Liquid tank for a spraying aircraft: at least 10 L of crop chemicals, 300 a year. Datum: the middle of its top, y forward, z up.

- Four clamp tongues carry it, 14 wide and 10 mm thick, top faces at z = -10, M4 threads at x ±119, y ±71. Flight doubles the liquid's weight to 200 N, and that of the battery on top to 80 N.
- The legs' inner sides stand at x = ±141.8 at z = -15 and lean out by 18° below. The ground is at z = -287.
- The hub's underside is 97 mm above the datum and reaches 181 mm forward. A battery, up to 150 wide and 110 mm high, slides in from aft between them on two rails, which take M3 screws at x ±86, y -112, -52 and 8. The tray's top is 5.5 mm above the rails' seat.
- A bought filler neck with a 76 mm spigot and 86 mm flange is joined on, to be poured into from the front.
- The pump draws from a G 1/4 port and may leave 50 mL.
- A bought S28 x 3 screw cap with a gasket shuts a second port underneath, for rinsing or a level switch.
- Pump and accessories are screwed on with M4.

HDPE stands most crop chemicals. Rotational moulding makes the tank in one seamless piece from a cast aluminium shell, a tool that 300 a year can pay for. The wall is 2.8 mm.

A 110 mm battery on its tray doesn't fit into 97 mm under the hub's screw heads. The top therefore has a bay, 186 mm wide and 29 mm deep. The volume lost there comes back in a full belly. I estimate 10.4 L to the filler's lip, to be tested.

The bottom falls to a sump, whose flat front holds the G 1/4 port. About 20 mL should stay behind. The filler leans forward by 14° on a snout, with its middle just ahead of the hub's edge.

At each tongue the shoulder is 10 mm deep over a pocket, so a 10 mm shoulder screw holds it without squeezing the plastic. Seats for brass inserts are moulded as blind pockets, so none can leak. The pockets need loose cores, which cost time on every tank.

The model, in build123d:

```python
"""Tank."""

import functools
import math
from build123d import *

LEG_Y = 71
TANK_WALL = 2.8
TANK_ROUND = 12
TANK_SECTION = [(116, -1), (157, -111), (50, -167), (0, -171)]  # x, z of one side; the bilge is full, so that 10 L stand well under the filler's lip
TANK_PROFILE = [(-160, -1), (132, -1), (176, -82), (124, -150), (-60, -180), (-160, -108)]  # y, z
BOW_EDGE, BOW_FALL = [(157, 156, -108), (60, 124, -150)], 10  # the front's lower edge on one side, and the angle at which the bottom falls aft from it to the bilge
SHOULDER_X, SHOULDER_Y, SHOULDER_H = 131, 106, 62
BAY_W, BAY_FRONT, BAY_DEPTH = 186, 80, 29
NECK_TILT, NECK_Y, NECK_Z, SNOUT_D, SNOUT_BACK = 14, 189, 5, 96, 62  # the middle of the neck's mouth
CHIN = [(222, -60), (174, -92)]  # y, z of the snout's underside
NECK_L = 24
NECK_PILOT_D = 76
OUTLET_THREAD = (3, -5.8, 0.25)
THREAD_TURNS, LOAD_FLANK, BACK_FLANK = 1.25, 10, 30
STEP_W, STEP_Y, STEP_Z = 98, 104, -118
OUTLET_Y, OUTLET_D, OUTLET_L, OUTLET_BORE = 126, 25, 10, 16  # the capped port for rinsing, or for a level switch
SUMP_Y, SUMP_D, SUMP_Z, SUMP_ROUND = -54, 52, -194, 10
PORT_Y, PORT_Z, PORT_L, SUMP_TAPER = -20, -181, 10, 14  # the pump's port, in the sump's flat front
PORT_D = 13.157
PORT_DRILL = 11.8
HANG_X = 119
HANG_T = 10
HANG_HOLE = 5.5
CLAMP_T = 10
CLAMP_TONGUE_W = 14
TOP_INSERTS, REAR_INSERTS, SIDE_INSERTS = [(106, 0), (106, -33), (46, 94)], [(36, -44), (58, -44)], [(-127, -94), (-143, -94)]
INSERT_L = 6
GASKET_FITTED = 1.7
RAIL_X = 77
RAIL_Y = -52
RAIL_SCREW_X = 9
RAIL_SCREW_PITCH = 60
ON_BASE = (Align.CENTER, Align.CENTER, Align.MIN)


def tan(degrees):
    return math.tan(math.radians(degrees))


def facet(a, b, c, inset=0):
    """The plane through three points, facing up, sunk by inset."""
    normal = (Vector(b) - Vector(a)).cross(Vector(c) - Vector(a)).normalized()
    return Plane(a, z_dir=normal if normal.Z > 0 else -normal).offset(-inset)


def rod(d, start, end):
    """A round bar or hole from one point to another."""
    way = Vector(end) - Vector(start)
    return Solid.make_cylinder(d / 2, way.length, Plane(start, z_dir=way))


CORNERS = [(1, 1), (1, -1), (-1, 1), (-1, -1)]  # right front, right rear, left front, left rear
NECK = Plane((0, NECK_Y, NECK_Z), x_dir=(1, 0, 0), z_dir=(0, tan(NECK_TILT), 1))
REAR_Y = TANK_PROFILE[0][0]
OUTLET_Z = STEP_Z - OUTLET_L
PORT = Plane((0, PORT_Y, PORT_Z), x_dir=(1, 0, 0), z_dir=(0, 1, 0))
RAIL_SCREWS = [(side * (RAIL_X + RAIL_SCREW_X), RAIL_Y + k * RAIL_SCREW_PITCH) for side in (1, -1) for k in (-1, 0, 1)]


def m4_insert_planes():
    """Where the brass inserts for pump and accessories lie, facing out."""
    (x0, z0), (x1, z1) = TANK_SECTION[:2]
    slope = (x1 - x0) / (z0 - z1)
    return [plane for s in (1, -1) for plane in (
        *(Plane((s * x, y, 0)) for x, y in TOP_INSERTS),
        *(Plane((s * x, REAR_Y, z), z_dir=(0, -1, 0)) for x, z in REAR_INSERTS),
        *(Plane((s * (x0 - slope * z), y, z), z_dir=(s, 0, slope)) for y, z in SIDE_INSERTS))]


def m3_insert_planes():
    return [Plane((x, y, -BAY_DEPTH)) for x, y in RAIL_SCREWS]


def rounded_box(low, high, radius, grow=0):
    with BuildPart() as box:
        with Locations((Vector(low) + Vector(high)) / 2):
            Box(*(b - a + 2 * grow for a, b in zip(low, high)))
        fillet(box.edges(), radius + grow)
    return box.part


def boss(plane, d, length, radius, grow=0):
    """A round boss from 15 behind the plane to length in front of it, with a rounded end."""
    with BuildPart(plane.offset(-15)) as part:
        Cylinder(d / 2 + grow, 15 + length + grow, align=ON_BASE)
        if radius + grow:  # powder leaves no sharp inside corner
            fillet(part.edges().filter_by(GeomType.CIRCLE).sort_by(Axis(plane.origin, plane.z_dir))[-1], abs(radius + grow))
    return part.part


def thread_bead(neck_d, thread, in_cap=False):
    """The two halves of a right-hand buttress thread on a neck whose mouth is at z = 0, or of the one in its cap, whose load flank lies under the neck's."""
    pitch, start, play = thread
    depth, width, rise = pitch / 2, 0.45 * pitch, pitch * THREAD_TURNS / 2
    root, out = (neck_d / 2 + depth + play, -1) if in_cap else (neck_d / 2, 1)
    z = start + (play * tan(LOAD_FLANK) - width - 0.03 - GASKET_FITTED) * in_cap
    corners = [(r, side * (width / 2 + (depth / 2 - r) * tan(flank))) for r, side, flank in ((-0.5, -1, LOAD_FLANK), (depth, -1, LOAD_FLANK), (depth, 1, BACK_FLANK), (-0.5, 1, BACK_FLANK))]
    with BuildPart() as bead:
        with BuildSketch(Plane.XZ):
            Polygon(*[(root + out * r, z + out * h) for r, h in corners], align=None)
        with BuildLine():
            Helix(pitch, rise, root, center=(0, 0, z))
        sweep(is_frenet=True)
    return [bead.part, Pos(0, 0, rise) * Rot(0, 0, 180 * THREAD_TURNS) * bead.part]


def tank_body(inset):
    with BuildPart() as body:
        with BuildSketch(Plane.XZ):
            Polygon(*[(-x, z) for x, z in TANK_SECTION], *TANK_SECTION[-2::-1], align=None)
            offset(amount=-inset, kind=Kind.INTERSECTION)
        extrude(amount=250, both=True)
        with BuildSketch(Plane.YZ):
            Polygon(*TANK_PROFILE[::-1], align=None)
            offset(amount=-inset, kind=Kind.INTERSECTION)
        extrude(amount=250, both=True, mode=Mode.INTERSECT)
        for side in (1, -1):
            outer, inner = (Vector(side * x, y, z) for x, y, z in BOW_EDGE)
            split(bisect_by=facet(outer, inner, inner - Vector(0, 1, tan(BOW_FALL)), inset=-inset), keep=Keep.TOP)
        fillet(body.edges(), TANK_ROUND - inset)
    return body.part


def tank_shoulders(inset):
    return rounded_box((-SHOULDER_X, -SHOULDER_Y, -SHOULDER_H), (SHOULDER_X, SHOULDER_Y, 0), 6, -inset)


def tank_snout(inset):
    (y0, z0), (y1, z1) = CHIN
    with BuildPart() as snout:
        with BuildSketch(NECK.offset(-NECK_L - inset)):
            Circle(SNOUT_D / 2 - inset)
            Rectangle(SNOUT_D - 2 * inset, SNOUT_BACK, align=(Align.CENTER, Align.MAX))
        extrude(amount=-200)
        split(bisect_by=facet((0, y0, z0), (1, y0, z0), (0, y1, z1), inset=-inset), keep=Keep.TOP)
        ends = snout.faces().filter_by(GeomType.PLANE).filter_by(lambda f: abs(f.normal_at().Z) > 0.5).sort_by(Axis.Z)
        fillet(ends[0].edges().sort_by(Axis.Y)[1:], 9 - inset)
        fillet(ends[-1].edges().sort_by(Axis.Y)[1:], 4.8 - inset)
        split(bisect_by=Plane.XY.offset(STEP_Z + 10), keep=Keep.TOP)
    return snout.part


def tank_sump(inset):
    """Round at the back, and narrowing to the flat face of the pump's port."""
    r, front = SUMP_D / 2 - inset, PORT_Y - inset
    x, y, _ = Vector(r, 0).rotate(Axis.Z, SUMP_TAPER) + Vector(0, SUMP_Y)
    half = x - (front - y) * tan(SUMP_TAPER)
    with BuildPart() as sump:
        with BuildSketch(Plane.XY.offset(SUMP_Z + inset)):
            with BuildLine():
                ThreePointArc((-x, y), (0, SUMP_Y - r), (x, y))
                Polyline((x, y), (half, front), (-half, front), (-x, y))
            make_face()
        extrude(amount=50)
        fillet(sump.edges().group_by(Axis.Z)[0].sort_by(Axis.Y)[:-1], SUMP_ROUND - inset)
        fillet(sump.faces().sort_by(Axis.Y)[-1].edges().sort_by(Axis.Z)[:-1], 5 - inset)
    return sump.part


def clamp_pocket(side, end, grow=0):
    """The room in a shoulder for a clamp's tongue, run on out of the tank's side."""
    half = CLAMP_TONGUE_W / 2 + 1
    xs = sorted((side * (HANG_X - half), side * (SHOULDER_X + 30)))
    return rounded_box((xs[0], end * LEG_Y - half, -HANG_T - CLAMP_T - 0.5), (xs[1], end * LEG_Y + half, -HANG_T), 0.8, grow)


@functools.cache
def tank_form(inset):
    """The tank as a solid: its outside at inset 0, the liquid's room at one wall."""
    with BuildPart() as tank:
        add(tank_body(inset))
        add(tank_shoulders(inset))
        fillet(tank.edges(Select.NEW), 2 + inset)
        add(tank_snout(inset))
        fillet(tank.edges(Select.NEW), 3 + inset)
        add(tank_sump(inset))
        fillet(tank.edges(Select.NEW), 2 + inset)
        add(rounded_box((-BAY_W / 2, 2 * REAR_Y, -BAY_DEPTH), (BAY_W / 2, BAY_FRONT, 50), 3, inset), mode=Mode.SUBTRACT)
        fillet(tank.edges(Select.NEW), 5 - inset)
        add(rounded_box((-STEP_W / 2, STEP_Y, 2 * STEP_Z), (STEP_W / 2, 2 * STEP_Y, STEP_Z), 3, inset), mode=Mode.SUBTRACT)
        fillet(tank.edges(Select.NEW), 5 - inset)
        add(boss(Plane((0, OUTLET_Y, STEP_Z), z_dir=(0, 0, -1)), OUTLET_D, OUTLET_L, 1, -inset))
        if inset:
            fillet(tank.edges(Select.NEW), inset)
        for side, end in CORNERS:  # the pockets, and a tube down to each for the screw
            add(clamp_pocket(side, end, inset), mode=Mode.SUBTRACT)
            add(rod(HANG_HOLE + 2 * inset, (side * HANG_X, end * LEG_Y, 1), (side * HANG_X, end * LEG_Y, -HANG_T - 1)), mode=Mode.SUBTRACT)
        # blind seats for the inserts, so that none can leak, and the socket that is opened and tapped for the pump
        seats = [(p, 5, INSERT_L + 1) for p in m4_insert_planes()] + [(p, 4, INSERT_L + 1) for p in m3_insert_planes()] + [(PORT, PORT_DRILL, PORT_L)]
        add([boss(Plane(p.origin, z_dir=-p.z_dir), d, depth, 0, inset) for p, d, depth in seats], mode=Mode.SUBTRACT)
        if not inset:
            add([Pos(0, OUTLET_Y, OUTLET_Z) * Rot(180, 0, 0) * bead for bead in thread_bead(OUTLET_D, OUTLET_THREAD)])
    return tank.part


with BuildPart() as tank:
    add(tank_form(0))
    add(tank_form(TANK_WALL), mode=Mode.SUBTRACT)
    add(rod(NECK_PILOT_D, NECK.origin, NECK.origin - NECK.z_dir * (NECK_L + 2 * TANK_WALL)), mode=Mode.SUBTRACT)
    add(rod(OUTLET_BORE, (0, OUTLET_Y, OUTLET_Z - 1), (0, OUTLET_Y, OUTLET_Z + 2 * TANK_WALL)), mode=Mode.SUBTRACT)
    add(rod(PORT_D, PORT.origin + PORT.z_dir, PORT.origin - PORT.z_dir * (PORT_L + TANK_WALL + 1)), mode=Mode.SUBTRACT)

result = tank.part
```
